A toothed belt inside the robot's elbow is tightened by a roller on its back. Design the stud that carries the roller and moves it at least 10 mm when turned.

The stud sits in a Ø14 bore through a 24 mm wall and a Ø19 boss, 2 mm high, on its inside. The boss's face is zero, and from there the bore has a lead-in of 15° a side, 2 mm long. The belt's middle runs 14 mm inside that face. The roller is a ball bearing, 17 × 40 × 12 mm. Its inner ring is pressed on and held by an M6 screw with a washer.

From outside, a key enters the bore. It ends in a half-round dog, 4.5 mm long, whose tip is 12.5 mm from zero. An M6 screw through the key draws stud and key together against the wall, and the dogs must never bottom. Coolant outside must not get in through the bore.

Twice the belt's peak pull, 200 N, bounds the load. 600 studs a year.

Turning must shift the roller, so the journal stands 6 mm off the shank's axis; half a turn moves it 12 mm. I turn the stud from C45 bar and mill the eccentric journal, the threads and the dog.

The journal is Ø17.01 for a press fit and 11.5 mm long. That is 0.5 mm less than the bearing, so the washer clamps the ring and not the stud. A Ø21 shoulder, 1 mm high, backs the inner ring alone. Behind it a Ø34 foot, 7 mm thick, bears on the Ø19 boss and still contains the offset shoulder.

The Ø13.97 shank is 15 mm long. A groove 3 mm from the foot, past the bore's lead-in, takes a 1.5 mm O-ring. The shank ends in a half-round dog whose floor lies 2 mm beyond the key's tip, so the screw always clamps the wall.

At 200 N and 14 mm the stud sees 2.8 N m, so the bearing sets its size, not its strength.

The model, in CadQuery:

```python
"""Idler stud."""

import math
import cadquery as cq

EDGE = 0.5  # chamfers of turned edges
PLAY = 0.03
SNUG = 0.01
PITCH = {3: 0.5, 4: 0.7, 5: 0.8, 6: 1, 8: 1.25, 10: 1.5, 12: 1.75, 24: 1.5}
CLEAR = {3: 3.4, 4: 4.5, 5: 5.5, 6: 6.6, 8: 9, 10: 11, 12: 13.5}
DRILL_POINT = 140
WAVE_25_BACK = 27.5
WAVE_STUB = 6
FINE_CORD, GROOVE_FOR = 1.5, {2.5: 3.15, 1.5: 2}  # O-rings, and the width of their grooves
SQUEEZED = 0.8  # the depth of a groove, in cords
BEARINGS = {"6002": (15, 32, 9), "6203": (17, 40, 12), "6816": (80, 100, 10), "6817": (85, 110, 13), "6820": (100, 125, 13)}

ELBOW_FRONT = 165
FRONT_WALL = 24
PULLEY_MID_Z = 6.5  # of the belt on a reducer's pulley
BELT_4_X = ELBOW_FRONT - WAVE_25_BACK - WAVE_STUB - PULLEY_MID_Z
IDLER_WALL = FRONT_WALL + 2
IDLER_FOOT_X = ELBOW_FRONT - IDLER_WALL  # belt 4 is set from outside, by turning the idler's stud with its key
IDLER_THROW = 6
IDLER_SHANK = (14, 15)
IDLER_DOG = 4.5
IDLER_BORE, IDLER_D, IDLER_W = BEARINGS["6203"]
IDLER_SEAT = BELT_4_X + IDLER_W / 2 - IDLER_FOOT_X
IDLER_END = IDLER_SEAT - IDLER_W + 0.5


def tap_drill(d):
    return round(d - PITCH[d] + 1e-3, 1)


def drilled(d, depth):
    """What a drill takes away below z = 0. The depth is that of its full diameter."""
    point = d / 2 / math.tan(math.radians(DRILL_POINT / 2))
    return (
        cq.Workplane("XZ")
        .polyline([(0, 0.1), (d / 2, 0.1), (d / 2, -depth), (0, -depth - point)])
        .close()
        .revolve(360, (0, 0, 0), (0, 1, 0))
    )


def tapped(d, depth):
    """What a threaded hole takes away below z = 0."""
    thread = cq.Workplane("XY").workplane(offset=-depth).circle(d / 2).extrude(depth + 0.1)
    return drilled(tap_drill(d), depth + 2 * PITCH[d]).union(thread)


# the flange
flange = (
    cq.Workplane("XY", origin=(0, 0, IDLER_SEAT + 1))
    .circle(34 / 2)
    .extrude(-IDLER_SEAT - 1)
    .faces(">Z")
    .edges()
    .chamfer(EDGE)
)

# off centre: the journal, and the shoulder for its inner ring
journal = (
    cq.Workplane("XY", origin=(IDLER_THROW, 0, IDLER_END))
    .circle((IDLER_BORE + SNUG) / 2)
    .extrude(IDLER_SEAT - IDLER_END)
)
shoulder = (
    cq.Workplane("XY", origin=(IDLER_THROW, 0, IDLER_SEAT))
    .circle((IDLER_BORE + 4) / 2)
    .extrude(1)
)

# the shank, with its O-ring's groove
shank = (
    cq.Workplane("XY")
    .circle((IDLER_SHANK[0] - PLAY) / 2)
    .extrude(IDLER_SHANK[1])
    .faces(">Z")
    .edges()
    .chamfer(EDGE)
)
groove_d = IDLER_SHANK[0] - 2 * SQUEEZED * FINE_CORD
groove = (
    cq.Workplane("XY", origin=(0, 0, 3))
    .circle(groove_d / 2 + 4)
    .circle(groove_d / 2)
    .extrude(GROOVE_FOR[FINE_CORD])
)
stud = flange.union(shoulder).union(journal).union(shank.cut(groove))

# bearing's thread
stud = stud.cut(
    tapped(6, 11.5).rotate((0, 0, 0), (1, 0, 0), 180).translate((IDLER_THROW, 0, IDLER_END))
)

# clamp thread, and its mouth
stud = stud.cut(tapped(6, 14).translate((0, 0, IDLER_SHANK[1])))
stud = stud.cut(drilled(CLEAR[6], IDLER_DOG).translate((0, 0, IDLER_SHANK[1])))

# dog
dog = (
    cq.Workplane("XY", origin=(0, 10, IDLER_SHANK[1] - IDLER_DOG))
    .rect(40, 20)
    .extrude(IDLER_DOG + 0.1)
)
stud = stud.cut(dog)

result = stud
```
